This part joins a drone's front left arm to its folding hinge. Take the hinge axis as z. Along it the part has room from a lug's face at z = -7.15 to the head of the hinge bush at z = 7.

It turns 112° on a steel bush of 5.02 mm diameter. Inside it, round the bush, go a spring (outside 10.2, inside 7.2, 8 long when fitted, 100 N) and a sliding cam 11 mm across and 2.2 thick. The cam has two ears, 3 wide, out to 6.5 mm radius. It faces down onto a second cam, whose face is at z = -4.8. A ridge holds it 0.48 mm off that face with the arm open, and lifts it to 0.95 mm as the arm folds. The ears must turn with the arm, their line 31° clockwise from it seen from above.

The arm is a tube, 12.6 wide and 14.5 high outside with a 1.15 wall. It starts 17 mm from the axis and climbs 1.8°; its middle line leaves the axis at z = 0. The drone's shell stops the arm on this part's neck: open, on the front flank, 5.7 mm from the middle line and 7 mm out; folded, on the rear flank, 6.2 mm from it and 15 mm out. The rotor lifts 9 N at 156 mm. A wire bundle 3.5 mm thick leaves the tube and must pass behind the bush. Outdoor use, 800 a year.

At the tube's end the rotor's lift makes 9 N x 139 mm = 1.25 N m, and the part must also house a spring and slide on steel. Glass-filled nylon, moulded, does all of that in one piece.

The barrel is 15 mm across and 14 high, which nearly fills its room, so the faces above and below limit its tilt. A pocket 12.9 mm deep opens downward for both cams and the spring. Its two keyways turn the sliding cam; outside them the wall is down to about 0.7 mm, the part's thinnest place.

Inside the spring stands a collar of 6.9 mm. It lengthens the bearing on the bush from 1.1 to 6.6 mm. The bore is moulded small and reamed to 5.1, since a drafted hole would touch at one end only.

A 22 mm spigot fills the tube for bonding, with a pilot hole for one safety screw. A channel open to the rear, 4.1 mm high at the spigot's flank and narrowing to 3.6 at its floor, cores the spigot and lets the wires out behind the bush. The 3.5 mm bundle just passes.

The model, in CadQuery:

```python
"""Front left knuckle."""

import math
import cadquery as cq

HOVER = 4  # the aircraft hovers this many degrees nose-down from the way it stands
GLUE = 0.05  # bond line
PILOT = {1.6: 1.25, 1.7: 1.35, 2: 1.6}  # holes for thread-forming screws
FLUSH_L = 5
FRONT = dict(hinge=(37.5, -74, 69.4), seat=(178, -139, 57), lean=4.5, drop=10.7, joint=17, root=(12.6, 14.6), tip=(10.6, 13))
TUBE_WALL, SPIGOT = 1.15, 22  # the spigot takes the arm's moment by its length
ARM_SCREW_AT, ARM_SCREW_SINK = 9, 0.6  # a screw pins each tube to its spigot, should the bond crack: from the seam, and under the tube's ridge
FRONT_SPLAY, FRONT_LEAN, FRONT_FOLD = 12, 1.5, 112  # the front hinges lean out and back, so that thrust presses each arm toward its open stop
KNUCKLE_R = 7.5
KNUCKLE_Z = 7
CHANNEL_Z = 1.2
CHANNEL_H = 4.6
CAM_D = 11
CAM_T = 2.2
RIDGE = 1.1
CAM_ROOM = 0.3
CAM_LEAD = 5
CAM_LIFT = round(CAM_D / 2 * math.sin(math.radians(CAM_LEAD)), 2)
KEY_W, KEY_R = 3, 6.5  # ears of the sliding cam
HINGE_SPRING = dict(wire=1.5, outer=10.2, active_coils=2, free_length=10.6, fitted_length=8)  # 100 N: without friction the cams hold 0.55 N m, and 0.65 at the crest; flight asks 0.3 at most
BUSH_D = 5
COLLAR = (6.9, 5.5)
POCKET_DEPTH, KEYWAY_DEPTH = 2 * CAM_T + CAM_LIFT + HINGE_SPRING["fitted_length"], 2 * CAM_T + RIDGE + 0.6


def slope(angle):
    return math.tan(math.radians(angle))


def turn(axis, angle):
    return cq.Location((0, 0, 0), axis, angle)


def frame(origin, z_dir, x_near):
    """A place with its z along z_dir, and its x as near to x_near as can be."""
    z, x = cq.Vector(z_dir).normalized(), cq.Vector(x_near)
    return cq.Location(cq.Plane(origin, x - z * x.dot(z), z))


def spot(place, point=(0, 0, 0)):
    return cq.Vector((place * cq.Location(point)).toTuple()[0])


def way(place, direction=(0, 0, 1)):
    return spot(place, direction) - spot(place)


def both(half):
    """An outline that is symmetric about x = 0, from its +x half."""
    return [*half, *((-x, y, back) for x, y, back in reversed(half) if x)]


def oblong(width, length, back, x=0, y=0):
    return [(x + i * width / 2, y + j * length / 2, back) for i, j in ((1, -1), (1, 1), (-1, 1), (-1, -1))]


def outline(corners, z=0):
    """The closed wire of an outline: straights, and a parabola at each corner."""
    points, bends = [cq.Vector(x, y, z) for x, y, _ in corners], []
    for k, here in enumerate(points):
        legs = points[k - 1] - here, points[(k + 1) % len(points)] - here
        start, end = (here + leg * min(corners[k][2] / leg.Length, 0.47) for leg in legs)
        bends.append([start, here, end])
    edges = []
    for bend, after in zip(bends, bends[1:] + bends[:1]):
        edges += [cq.Edge.makeBezier(bend), cq.Edge.makeLine(bend[2], after[0])]
    return cq.Wire.assembleEdges(edges)


def inset(corners, by):
    """An anticlockwise outline moved inward."""
    points, moved = [cq.Vector(x, y, 0) for x, y, _ in corners], []
    for k, here in enumerate(points):
        a, b = (here - points[k - 1]).normalized(), (points[(k + 1) % len(points)] - here).normalized()
        inward = cq.Vector(-a.y - b.y, a.x + b.x, 0).normalized()
        half = inward.dot(cq.Vector(-a.y, a.x, 0))
        to = here + inward * (by / half)
        moved.append((to.x, to.y, max(corners[k][2] - by * a.cross(b).z / (1 + a.dot(b)), 0.3 * corners[k][2])))
    return moved


def stacked(*levels, at="XY"):
    """A ruled solid through levels (z, outline)."""
    place = cq.Location(cq.Plane.named(at))
    return cq.Solid.makeLoft([outline(corners, z).moved(place) for z, corners in levels], True)


def drafted(corners, z0, z1, draft=1.0, at="XY"):
    """An outline drawn from z0 to z1, narrowing by the draft."""
    return stacked((z0, corners), (z1, inset(corners, abs(z1 - z0) * slope(draft))), at=at)


def rod(start, end, d, draft=0.0):
    """A pin, boss or hole from start to end; d at the start, narrowing by the draft."""
    start, end = cq.Vector(start), cq.Vector(end)
    length, along = (end - start).Length, (end - start).normalized()
    if draft:
        return cq.Solid.makeCone(d / 2, d / 2 - length * slope(draft), length, start, along)
    return cq.Solid.makeCylinder(d / 2, length, start, along)


def arm_place(arm):
    """x runs out along the tube; the origin is where it meets the rotor axis."""
    up = cq.Vector(slope(arm["lean"]), slope(HOVER), 1).normalized()
    origin = cq.Vector(arm["seat"]) - up * arm["drop"]
    out = (origin - cq.Vector(arm["hinge"])).normalized()
    return frame(origin, up - out * up.dot(out), out)


def arm_length(arm):
    return (spot(arm_place(arm)) - cq.Vector(arm["hinge"])).Length


def front_hinge():
    return cq.Location(FRONT["hinge"]) * turn((1, 0, 0), -FRONT_LEAN) * turn((0, 1, 0), FRONT_SPLAY)


def front_stack():
    """z points down the hinge: from the bush's head through the spring to the cams, which lie on the lower lug."""
    return front_hinge() * turn((1, 0, 0), 180)


def front_knuckle():
    return frame(spot(front_hinge()), way(front_hinge()), way(arm_place(FRONT), (1, 0, 0)))


def tube_section(arm, x, wall=0.0):
    """The tube's outline (y, z) at x along the arm; the wall thickens toward the motor, for the long core's draft."""
    part = -x / (arm_length(arm) - arm["joint"])
    w, h = (tip + (root - tip) * part for root, tip in zip(arm["root"], arm["tip"]))
    corners = both([(0, -0.525 * h, 2.6), (w / 2, -0.37 * h, 2.8), (w / 2, 0.42 * h, 2.6), (0, 0.52 * h, 2.6)])
    return inset(corners, wall + 0.3 * (1 - part)) if wall else corners


def tube(arm, x0, x1, wall=0.0):
    return stacked(*((x, tube_section(arm, x, wall)) for x in (x0, x1)), at="YZ")


def cam_pocket(top, depth):
    """A hinge's moulded pocket, open toward +z, with keyways along y for the sliding cam."""
    keys = drafted(oblong(KEY_W + CAM_ROOM - 0.1, 2 * KEY_R + CAM_ROOM, 0.4), top - KEYWAY_DEPTH, top + 1, -0.5)
    return rod((0, 0, top - depth), (0, 0, top + 1), CAM_D + CAM_ROOM - 0.1, -0.5).fuse(keys)


def along_arm():
    """The left arm's place, in its knuckle's coordinates."""
    return front_knuckle().inverse * arm_place(FRONT)


def stub(arm, inner, shrink):
    """A knuckle's neck, which grows to the tube's section, and the spigot that is bonded and screwed into the tube."""
    length = arm_length(arm)
    joint = arm["joint"] - length
    neck = stacked((inner - length, inset(tube_section(arm, joint), shrink)), (joint - GLUE, tube_section(arm, joint)), at="YZ")
    return neck.fuse(tube(arm, joint - 1, joint + SPIGOT, TUBE_WALL + 0.08)).moved(along_arm())


def spigot_hole(arm):
    """For the arm's screw, from under the tube."""
    x = arm["joint"] + ARM_SCREW_AT - arm_length(arm)
    z = min(z for _, z, _ in tube_section(arm, x)) + ARM_SCREW_SINK
    return rod((x, 0, z), (x, 0, z + FLUSH_L + 2), PILOT[1.6]).moved(along_arm())


def front_channel():
    """Cores the left front knuckle from behind; the wires leave it behind the bush."""
    start, end = KNUCKLE_R + 0.8, FRONT["joint"] + SPIGOT + 3
    section = oblong(end - start, CHANNEL_H, 2, (start + end) / 2 - arm_length(FRONT), CHANNEL_Z)
    return drafted(section, -12, 2.2, 2, at="XZ").moved(along_arm())


def front_ridge():
    """The sliding cam's place in a front knuckle, with the arm open."""
    return front_stack() * cq.Location((0, 0, KNUCKLE_Z - CAM_T - CAM_LIFT)) * turn((0, 0, 1), 90 + FRONT_FOLD / 2)


def front_pocket():
    return cam_pocket(CAM_T + CAM_LIFT, POCKET_DEPTH).moved(front_knuckle().inverse * front_ridge())


floor = POCKET_DEPTH - KNUCKLE_Z
knuckle = (
    cq.Workplane("XY")
    .cylinder(2 * KNUCKLE_Z, KNUCKLE_R)
    .faces("<Z").edges().fillet(0.5)
    .faces(">Z").edges().fillet(1)
    .union(stub(FRONT, 1, 1.1))
    .cut(front_pocket())
    .union(rod((0, 0, floor), (0, 0, floor - COLLAR[1]), COLLAR[0], 0.5))
    .cut(front_channel())
    # the bore is reamed, to run on the bush
    .cut(rod((0, 0, KNUCKLE_Z), (0, 0, -KNUCKLE_Z), BUSH_D + 0.1))
    .cut(spigot_hole(FRONT))
)

result = knuckle
```
